A drone's landing leg hangs under a square arm, held at two places 45.5 mm apart. Design the piece that holds it at one of them.

- Arm: 10 mm square aluminium tube with 0.5 mm corners. It must not be drilled, and the piece is fitted from the arm's free end.
- Leg: a tongue 3.8 mm thick ends in a 9 mm round lug. Its 3.2 mm hole lies 14 mm below the arm's centre, across the arm.
- The leg's head lies against the arm's underside and begins 4.7 mm along the arm from the lug's centre.
- Load: up to 135 N downward on the lug in a one-footed landing.
- The leg must come off with hand tools.
- Outdoors, with vibration. 960 a year.

One M3 bolt can do both jobs if the piece is a slit collar: it passes through the leg's lug and draws the collar tight on the arm.

The bore is 10.3 mm with a 0.6 mm lead-in, so the collar slides along the tube as printed. The slit is 5.2 mm wide for a 3.8 mm tongue. That leaves 1.4 mm to close, so the bore grips before the slit shuts on the leg.

The collar is 9 mm long, which just clears the leg's head, and 16 mm wide. Beside the bore the walls are 2.85 mm, and 135 N over two of them is under 3 MPa. A counterbore sinks the bolt's head, and a hexagon pocket holds a lock nut, so one key is enough.

PA12 is tough and springs back when the bolt is slackened. Powder printing forms slit, pocket and cross hole in one piece without supports, and small collars pack densely in a build, so 960 a year need no mould.

The part in OpenSCAD (millimetres):

```openscad
// Leg clamp. A slit collar: the bolt through the leg's tongue draws it tight on the arm.

$fn = 96;

ARM = 10;
ARM_Z = 280;
CLAMP_L = 9;
CLAMP_WALL = 3;
CLAMP_BOLT_Z = ARM_Z - 14;
CLAMP_LOW_Z = ARM_Z - 20;
CLAMP_BLEND = 1;
CLAMP_BORE = ARM + 0.3;  // it slides along the arm as sintered
CLAMP_LEAD = 0.6;
CLAMP_SLIT = 5.2;
CLAMP_SINK = 1.7;
CLAMP_POCKET = 2.5;
CLAMP_FOOT = 3;  // radius of the tongue's lower corners

low = CLAMP_LOW_Z - ARM_Z;
bolt = CLAMP_BOLT_Z - ARM_Z;
half = ARM / 2 + CLAMP_WALL;
eps = 0.01;

// A centred cylinder with blended rims
module blended_cylinder(r, h) {
    rotate_extrude()
        hull() {
            translate([0, -h / 2])
                square([r - CLAMP_BLEND, h]);
            for (side = [-1, 1])
                translate([r - CLAMP_BLEND, side * (h / 2 - CLAMP_BLEND)])
                    circle(CLAMP_BLEND);
        }
}

module body() {
    hull() {
        for (side = [-1, 1]) {
            translate([0, side * (half - CLAMP_WALL), half - CLAMP_WALL])
                rotate([0, 90, 0])
                    blended_cylinder(CLAMP_WALL, CLAMP_L);
            translate([side * (CLAMP_L / 2 - CLAMP_FOOT), 0, low + CLAMP_FOOT])
                rotate([90, 0, 0])
                    blended_cylinder(CLAMP_FOOT, 2 * half);
        }
    }
}

module bore() {
    cube([CLAMP_L + 2 * eps, CLAMP_BORE, CLAMP_BORE], center = true);

    // Lead-in at both mouths
    for (side = [0, 1])
        mirror([side, 0, 0])
            translate([CLAMP_L / 2 - CLAMP_LEAD, 0, 0])
                rotate([0, 90, 0])
                    linear_extrude(CLAMP_LEAD + eps, scale = 1 + 2 * (CLAMP_LEAD + eps) / CLAMP_BORE)
                        square(CLAMP_BORE, center = true);
}

module slit() {
    translate([-CLAMP_L / 2 - eps, -CLAMP_SLIT / 2, low - eps])
        cube([CLAMP_L + 2 * eps, CLAMP_SLIT, -low + eps]);
}

module bolt_hole() {
    translate([0, 0, bolt])
        rotate([90, 0, 0]) {
            cylinder(r = 1.7, h = 2 * half + 2 * eps, center = true);

            // Sink for the head
            translate([0, 0, half - CLAMP_SINK])
                cylinder(r = 3.1, h = CLAMP_SINK + eps);

            // Pocket for the nut
            translate([0, 0, -half - eps])
                rotate(90)
                    cylinder(r = 2.9 / cos(30), h = CLAMP_POCKET + eps, $fn = 6);
        }
}

difference() {
    body();
    bore();
    slit();
    bolt_hole();
}
```
